To stop before a stair when reversing, a robot looks at the floor behind it with a small optical sensor. Design the seat that holds this sensor on the robot's control panel, at a fixed angle.

- Datum: the panel's rear face, midway between two 2.5 mm holes, 23 mm apart on a level line. The panel is 2 mm thick. Tapping screws of 2.2 x 9.5 mm come through from its other side.
- Sensor: 11 mm wide, 5 mm high and 6 mm deep, then ears 16 mm wide and 1.5 mm thick at its back. It will be bonded.
- The window's centre lies 7.1 mm out from the panel and 4 mm below the holes. It looks 58 degrees below level, from 657 mm above the floor.
- A shell's inside face is 11.3 mm from the panel. The opening in it starts 5 mm below the holes.
- The sensor weighs 1 g. Five seats a year.

The angle matters more than strength here. From 657 mm up, one degree of error moves the spot on the floor by about 16 mm. The seat therefore sets the angle itself, with no adjustment to drift.

It is a block of 30 x 10 x 10 mm. That leaves 1.3 mm to the shell, and its lower face is level with the opening's top edge, so the block stays hidden while the sensor looks out beneath. Its 2.1 cm³ of nylon weigh about 2 g.

A pocket of 11.3 x 5.3 mm runs through it at 58 degrees. Behind, it widens to 17 x 6 mm, and the sensor's ears stop on the shoulder between. This slanted, stepped pocket would be awkward to mill, but costs a nylon powder printer no extra set-up.

Two 1.75 mm pilot holes, 23 mm apart, go right through. About 2 mm of wall remains between each and the pocket, and the screws bite 7.5 mm deep.

CAD program (CadQuery, mm):

```python
"""Sensor seat. Its origin is the datum on the panel's rear face; y points up, and z out from the panel."""

import math
import cadquery as cq

PILOT = {2: 1.6, 2.2: 1.75, 2.9: 2.3, 3.5: 2.8}  # for tapping screws
PLATE = 2
MAST = 25
MAST_Y = -5
MAST_FRONT = MAST_Y - MAST / 2
FLOOR_SENSOR, FLOOR_EARS, FLOOR_PLAY = (11, 5, 6), (16, 1.5), 0.3
REAR_LOOK = (41.6, 657, 58)  # y and z of the window, and degrees below level
SENSOR_SEAT, SENSOR_SEAT_Z, SEAT_SCREWS = (30, 10, 10), 661, 23
STANDOFF_L = 50


def looking(side, y, z, down):
    """A floor sensor's place, toward the front (-1) or the rear (1): its window lies at z = 0, and z points back along its beam."""
    angle = math.radians(down)
    return cq.Location(cq.Plane((0, y, z), (1, 0, 0), (0, -side * math.cos(angle), math.sin(angle))))


def sensor_room():
    """The pocket of a floor sensor, open behind the shoulder that its ears stop on."""
    width, high, deep = FLOOR_SENSOR
    ears = cq.Workplane("XY", origin=(0, 0, deep)).box(FLOOR_EARS[0] + 1, high + 1, 30, centered=(True, True, False))
    return cq.Workplane("XY").box(width + FLOOR_PLAY, high + FLOOR_PLAY, 2 * deep).union(ears)


PANEL_Y = MAST_FRONT + STANDOFF_L + PLATE
SEAT = cq.Location(cq.Plane((0, PANEL_Y, SENSOR_SEAT_Z), (-1, 0, 0), (0, 1, 0)))

room = sensor_room().val().moved(SEAT.inverse * looking(1, *REAR_LOOK))
seat = (  # on the control panel, above the opening's edge
    cq.Workplane("XY")
    .box(*SENSOR_SEAT, centered=(True, True, False))
    .edges("|Z")
    .fillet(2)
    .faces(">Z")
    .workplane(origin=(0, 0, 0))
    .rarray(SEAT_SCREWS, 1, 2, 1)
    .hole(PILOT[2.2])
    .cut(cq.Workplane(obj=room))
)

result = seat
```
